- One of three pins on which a 300 mm wafer box finds its place, to SEMI E57.
- Datum: the load plane, on the pin's axis.
- The box has a 90° groove with its apex 14.5 mm above the datum. The pin is Ø12 and 13 mm high, and bears on the groove's flanks 4.2 mm from its axis.
- The pin stands on an aluminium stage, 12 mm thick, whose top is 4 mm below the datum. Nothing may project under the stage.
- It must be replaceable from above and return to the same position.
- Load: up to 90 N downward, if a full box lands on this pin first, with sliding at each of 80,000 set-downs a year.
- Clean room, wiped with isopropanol.
- 900 a year.

Sliding contact 80,000 times a year calls for a hard surface that doesn't rust. I turn the pin from 420 stainless, harden only the head and grind it. The thread stays soft and tough.

The flank is an arc of 15 mm radius that slopes at exactly 45° where it meets the groove, 10.3 mm up. It therefore touches at the specified radius and not on an edge.

Position and clamping are kept apart. A 7.98 mm pilot, 3 mm long, centres the pin in a reamed 8 mm hole, and an M6 thread below it only pulls. The thread ends 0.5 mm inside the stage. A Ø16 foot spreads the load on the aluminium, and two flats 14 mm apart take a spanner from above. The corner under the foot has a 0.5 mm radius, so that hardening doesn't start a crack there. The reamed hole needs a 0.6 mm chamfer at 45° to clear this radius: on a sharp edge the pin would stand 0.4 mm too high, and its foot wouldn't touch the stage.

The model, in CadQuery:

```python
"""Kinematic pin."""

import math
import cadquery as cq

RELIEF = {4: (3, 1.6), 6: (4.6, 1.6), 8: (6.2, 2)}  # thread relief, by thread size: diameter and width
ROOT_R = 0.5

PIN_D, PIN_H, PIN_FLANK_R, PIN_TOUCH_R, GROOVE_APEX = 12, 13, 15, 4.2, 14.5
STAGE_TOP = -4
STAGE_T = 12
STAGE_UNDER = STAGE_TOP - STAGE_T
PIN_FOOT_D = 16
PIN_PILOT = 8
PIN_PILOT_L = 3
PIN_M = 6
PIN_FLATS = 14

touch = (PIN_TOUCH_R, GROOVE_APEX - PIN_TOUCH_R)  # SEMI E57: the flank bears here on a 90 degree groove
centre = [v - PIN_FLANK_R * math.sqrt(0.5) for v in touch]
low = (PIN_D / 2, centre[1] + math.sqrt(PIN_FLANK_R**2 - (PIN_D / 2 - centre[0]) ** 2))
tip = (centre[0] + math.sqrt(PIN_FLANK_R**2 - (PIN_H - centre[1]) ** 2), PIN_H)
pilot, step, end = (PIN_PILOT - 0.02) / 2, STAGE_TOP - PIN_PILOT_L, STAGE_UNDER + 0.5
neck_d, neck_w = RELIEF[PIN_M]

pin = (
    cq.Workplane("XZ")
    .moveTo(0, end)
    .lineTo(PIN_M / 2 - 0.6, end)
    .lineTo(PIN_M / 2, end + 0.6)
    .lineTo(PIN_M / 2, step - neck_w)
    # thread relief
    .lineTo(neck_d / 2 + ROOT_R, step - neck_w)
    .tangentArcPoint((-ROOT_R, ROOT_R))
    .lineTo(neck_d / 2, step - ROOT_R)
    .tangentArcPoint((ROOT_R, ROOT_R))
    # pilot and foot
    .lineTo(pilot, step)
    .lineTo(pilot, STAGE_TOP - ROOT_R)
    .tangentArcPoint((ROOT_R, ROOT_R))
    .lineTo(PIN_FOOT_D / 2, STAGE_TOP)
    .lineTo(PIN_FOOT_D / 2, (PIN_D - PIN_FOOT_D) / 2)
    .lineTo(PIN_D / 2, 0)
    .lineTo(*low)
    .threePointArc(touch, tip)
    .lineTo(0, PIN_H)
    .close()
    .revolve(360, (0, 0, 0), (0, 1, 0))
)

# spanner flats
flats = (
    cq.Workplane("XY", origin=(0, 0, STAGE_TOP))
    .rarray(PIN_FLATS + PIN_FOOT_D, 1, 2, 1)
    .rect(PIN_FOOT_D, 2 * PIN_FOOT_D)
    .extrude(-STAGE_TOP)
)

result = pin.cut(flats)
```
